Design the lower half of a drone's motor pod. Datum: the motor's axis and the parting plane; x points outward along the arm.

The upper half's plan is a 74 mm drum, narrowing to 34 mm at x = -54 and 32 mm at x = 42. Between them the halves must grip a 30 mm carbon tube from x = -87 to -35.5, with M3 screws from above at x = -82 and -73, y = ±21.2. Two M3 x 16 screws come from below at (29.5, ±22) into the upper half. Inside lies a speed controller, 63 mm across, its underside 11 mm down, on M3 screws at (0, ±27). It sheds roughly 17 W and is potted to 6.5 mm below the parting; the tube's end must stay free of potting, and water there must drain. A lamp window, 22 x 11 mm, goes in the outer end. Thrust: 118 N. Mist, hosing. 30,000 a year.

This half is clamp, heat sink and potting tray at once. Aluminium A380 does all three, and 30,000 a year justify a die; only the small holes are machined.

The shell is 2.2 mm thick with 2.5 degrees of draft. Fourteen cross fins and one lengthwise, 3 mm deep, stand under the floor into the rotor's air. Two bosses hold the board at its height and leave 2.8 mm below it for a thermal pad.

The thrust acts 61 mm from the middle of the tube's grip, which makes 7.2 N m. So the parting face is set back 0.4 mm all along the tube, and the screws squeeze the carbon before the halves can meet. Ribs stiffen the half clamp.

A 2 mm dam just beyond the tube's end stops the potting at its level, and two 2.5 mm holes behind it let the water out. The outer screws sit in deep counterbores with 10 mm of grip. The end wall is notched for the window.

CAD program (CadQuery, mm):

```python
"""Pod cover."""

import math
import cadquery as cq

ROTOR_R = 703.5
FOLD_R = 328
TUBE_D = 30
TUBE_FROM = 10
TUBE_L = 330
POD_R, POD_TOP, POD_BOTTOM, POD_WALL, POD_DRAFT = 37, 17, -16, 2.2, 2.5
POD_NECK, POD_NOSE = (-54, 17), (42, 16)
POD_BACK, POD_CLAMP_D, POD_GAP, POD_GAP_END = -87, 35.4, 0.4, -30
TUBE_END = FOLD_R + TUBE_FROM + TUBE_L - ROTOR_R
POD_CLAMP_SCREWS = [(x, s * 21.2) for x in (-82, -73) for s in (1, -1)]
POD_LUG, POD_RIBS = 5, range(-65, -44, 4)
POD_RIVET = -72
POD_RIVET_SEAT = 18
POD_NOSE_SCREWS, POD_NOSE_GRIP = [(29.5, 22), (29.5, -22)], 10
ESC_TAP = (5.3, 7)
POD_FINS, FIN_DEPTH = range(-48, 35, 6), -19
POD_LENS = [(10, -11), (11, 0)]
ESC_Z = -11
ESC_SCREWS = [(0, 27), (0, -27)]
POTTING_TOP, DAM_T, WEEP_HOLES = -6.5, 2, [(-39, 15), (-39, -15)]  # a dam keeps the potting from the tube; behind it the pod drains
UP = (0, 0, 1)
DOWN = (0, 0, -1)


def slope(degrees):
    return math.tan(math.radians(degrees))


def polar(r, degrees):
    return r * math.cos(math.radians(degrees)), r * math.sin(math.radians(degrees))


def both_sides(half):
    """A closed outline from its right half, which runs upward."""
    return [*half, *((-x, y) for x, y in reversed(half) if x)]


def inset(points, by):
    """An anticlockwise outline with every side moved inward."""
    corners = [cq.Vector(x, y, 0) for x, y in points]
    normals = [cq.Vector(0, 0, 1).cross(b - a).normalized() for a, b in zip(corners, corners[1:] + corners[:1])]
    moved = [p + (normals[k - 1] + normals[k]) * (by / (1 + normals[k - 1].dot(normals[k]))) for k, p in enumerate(corners)]
    return [(p.x, p.y) for p in moved]


def downward(x=0, z=0):
    """A workplane at that height that faces down."""
    return cq.Workplane(cq.Plane(origin=(x, 0, z), xDir=(1, 0, 0), normal=DOWN))


def peg(at, d, length, way, draft):
    """A round boss that is d across at `at` and narrows along its way."""
    return cq.Solid.makeCone(d / 2, d / 2 - length * slope(draft), length, cq.Vector(*at), cq.Vector(*way))


def turned(profile):
    """A (radius, height) profile revolved about Z."""
    return cq.Workplane("XZ").polyline(profile).close().revolve(360, (0, 0, 0), (0, 1, 0))


POD_SIDE = [POD_NECK, polar(POD_R, 125), polar(POD_R, 52), POD_NOSE]


def pod_form(by, depth):
    """The pod's drum with its neck and nose, set in by `by` and drafted away from the parting."""
    neck, rear, front, nose = inset([(x, -y) for x, y in POD_SIDE] + POD_SIDE[::-1], by)[:4]
    plan = (
        cq.Workplane("XY")
        .moveTo(*neck)
        .lineTo(*rear)
        .threePointArc((0, by - POD_R), front)
        .lineTo(*nose)
        .lineTo(nose[0], -nose[1])
        .lineTo(front[0], -front[1])
        .threePointArc((0, POD_R - by), (rear[0], -rear[1]))
        .lineTo(neck[0], -neck[1])
        .close()
    )
    rounded = cq.Sketch().face(plan.val()).vertices().fillet(6 - by)
    return downward().placeSketch(rounded).extrude(depth, taper=POD_DRAFT)


def pod_room():
    room = pod_form(POD_WALL, -POD_BOTTOM - POD_WALL).faces("<Z").edges().fillet(0.8)
    for x, y in POD_NOSE_SCREWS:
        room = room.cut(peg((x, y, 0), 9, POD_TOP, DOWN, -POD_DRAFT))
    return room


def clamp_ribs():
    ribs = cq.Workplane("XZ", origin=(0, 25, 0))
    for x in POD_RIBS:
        ribs = ribs.polyline([(x - 1.2, -1), (x + 1.2, -1), (x + 0.7, -12), (x - 0.7, -12)]).close()
    side = (
        cq.Workplane("YZ", origin=(POD_RIBS[0] - 2, 0, 0))
        .polyline([(-22.3, -1), (22.3, -1), (16, -12), (-16, -12)])
        .close()
        .extrude(POD_RIBS[-1] - POD_RIBS[0] + 4)
    )
    return ribs.extrude(50).intersect(side)


def pod_shell():
    """Shell, half clamp, lugs and bosses."""
    shell = pod_form(0, -POD_BOTTOM).faces("<Z").edges().fillet(1.5)
    clamp = (
        cq.Workplane("XY")
        .polyline([(POD_BACK - 0.6, 0), (POD_BACK, POD_CLAMP_D / 2), (TUBE_END - 0.5, POD_CLAMP_D / 2), (TUBE_END + 6, 0)])
        .close()
        .revolve(180, (0, 0, 0), (-1, 0, 0))
    )
    lug_plan = cq.Sketch().rect(-68 - (POD_BACK + 1), 50.8).vertices().fillet(3)
    lugs = downward((POD_BACK + 1 - 68) / 2).placeSketch(lug_plan).extrude(POD_LUG + 1, taper=POD_DRAFT)
    shell = shell.union(clamp).union(lugs)
    shell = shell.union(downward(-56).rect(28, 45).extrude(2.4, taper=POD_DRAFT))
    shell = shell.union(downward().rect(16, 2 * (POD_R + 0.3)).extrude(2.4, taper=POD_DRAFT))
    shell = shell.union(clamp_ribs())
    shell = shell.union(peg((POD_RIVET, 0, 0), 10, POD_RIVET_SEAT, DOWN, POD_DRAFT))
    for x, y in POD_NOSE_SCREWS:
        shell = shell.union(peg((x, y, 0), 8, POD_NOSE_GRIP, DOWN, POD_DRAFT))
    shell = shell.cut(pod_room())
    gap = (
        downward((POD_BACK - 2 + POD_GAP_END) / 2)
        .rect(POD_GAP_END - (POD_BACK - 2), 60)
        .extrude(POD_GAP)
    )
    return shell.cut(gap)  # so that the halves squeeze the tube


def blind_m3(thread, depth):
    return turned([(0, 0), (1.5, 0), (1.5, -thread), (1.25, -thread), (1.25, 0.45 - depth), (0, -depth)])


def potting_dam():
    x0, x1 = TUBE_END + 0.5, TUBE_END + 0.5 + DAM_T
    foot = POD_BOTTOM + 1
    spread = (POTTING_TOP - foot) * slope(POD_DRAFT)
    return (
        cq.Workplane("XZ", origin=(0, POD_R, 0))
        .polyline([(x0 - spread, foot), (x1 + spread, foot), (x1, POTTING_TOP), (x0, POTTING_TOP)])
        .close()
        .extrude(2 * POD_R)
    )


fin_height = POD_BOTTOM + 1 - FIN_DEPTH
fins = (
    downward(z=POD_BOTTOM + 1)
    .pushPoints([(x, 0) for x in POD_FINS])
    .rect(2.2, 80)
    .extrude(fin_height, taper=3)
)
spine = (
    downward((POD_FINS[0] + POD_FINS[-1]) / 2, POD_BOTTOM + 1)
    .rect(POD_FINS[-1] - POD_FINS[0], 2.2)
    .extrude(fin_height, taper=3)
)
fins = fins.union(spine).intersect(pod_form(1.7, 1 - FIN_DEPTH))

cover = pod_shell().union(fins).union(potting_dam().intersect(pod_form(1, -POD_BOTTOM)))
for x, y in ESC_SCREWS:
    cover = cover.union(peg((x, y, POD_BOTTOM + 1), 7, ESC_Z - POD_BOTTOM - 1, UP, 4))
    cover = cover.union(peg((x, y, POD_BOTTOM + 1), 7, 4.8, DOWN, 4))
cover = cover.cut(downward(z=POTTING_TOP).pushPoints(WEEP_HOLES).circle(2.5 / 2).extrude(15))
cover = cover.cut(cq.Workplane("YZ", origin=(TUBE_END - 60, 0, 0)).circle(TUBE_D / 2).extrude(60))
cover = cover.cut(
    cq.Workplane("YZ", origin=(POD_NOSE[0], 0, 0))
    .polyline(both_sides(POD_LENS))
    .close()
    .extrude(4, both=True)
)
cover = cover.cut(downward().pushPoints(POD_CLAMP_SCREWS).circle(3 / 2).extrude(POD_LUG + 1))  # M3
for x, y in ESC_SCREWS:
    cover = cover.cut(blind_m3(*ESC_TAP).translate((x, y, ESC_Z)))  # M3
nose_hole = turned([(0, 0), (1.7, 0), (1.7, -POD_NOSE_GRIP), (3, -POD_NOSE_GRIP), (3.7, -22), (0, -22)])
for x, y in POD_NOSE_SCREWS:
    cover = cover.cut(nose_hole.translate((x, y, 0)))

result = cover
```
